- Corner leg of a 1:12 Queen Anne desk, sold as bare wood for staining. Four per desk, 20,000 a year.
- Datum: ground at z = 0, and the upright line where the socket's two outer walls meet.
- The case's lower edge is at z = 37.5. Its socket runs 4.8 mm inward from the datum line between two walls, and is 3 mm deep in the other direction, where it opens into the case. It is straight-sided for 7 mm upward.
- A drawer floor crosses 7.5 mm above the case's lower edge.
- Outside the socket, 3 mm of case wall can bear on the leg on both outer sides.
- The foot may stand up to 10 mm outside the datum line.
- Loads: 5 N sideways, 1 mm above the ground; 10 N downward.
- All four feet must lie within 0.2 mm of one plane.
- The corners are mirror images of each other.

A sideways knock on a thin curved leg calls for a tough, fine-grained wood, so this is beech. The same cabriole outline is routed on two adjacent faces of a square blank. That makes the leg symmetric about its diagonal, and a quarter turn fits it to the next corner: one shape, not two.

The knock bends the root by 5 x 36.5 = 182.5 N·mm. A 4.7 mm square tenon sees 10.5 MPa and slips into the 4.8 socket. It is 7 long, which leaves 0.5 under the drawer floor for the stub of a holding tab. The shoulder is 6.5 square and reaches 1.8 under the case walls, so the downward load bypasses the tenon.

The ankle, about 2.8 square, sees 16 MPa from the knock and about 41 with 10 N on the toe's outer corner, which is 4.7 outside the datum line both ways and so bends the ankle about both axes. Beech takes roughly 100. Sole and shoulder are cut in one set-up, which keeps the four legs equal in length.

CAD program (CadQuery, mm):

```python
"""Leg. One outline cut on two adjacent faces, so that the leg suits any corner."""

import cadquery as cq

LEG_H = 37.5
SIDE_T = 6
TENON = 4.7
TENON_L = 7
LEG = [(4.7, 0, 0), (4.7, 3.3, 0.8), (1.1, 5.8, 4), (1.3, 13, 25), (4.8, 28, 14), (3.7, 34.5, 8), (1.8, LEG_H, 0),
       (-TENON, LEG_H, 0), (-TENON, 32.8, 1.5), (-0.9, 30.8, 3), (-1.1, 17, 60), (-2, 6, 12), (1, 0, 0)]


def outline(corners):
    """A face through corners (x, y, radius)."""
    points = [corner[:2] for corner in corners]
    sketch = cq.Sketch().polygon(points + points[:1])
    for x, y, radius in corners:
        if radius:
            sketch.reset().vertices(cq.selectors.NearestToPointSelector((x, y, 0))).fillet(radius)
    return sketch.reset()


def side(plane):
    """The outline as a slab, SIDE_T to each side of the plane."""
    return cq.Workplane(plane).workplane(offset=-SIDE_T).placeSketch(outline(LEG)).extrude(2 * SIDE_T)


tenon = cq.Workplane("XY", origin=(-TENON, -TENON, LEG_H)).box(TENON, TENON, TENON_L, centered=False)

result = side("XZ").intersect(side("YZ")).union(tenon)
```
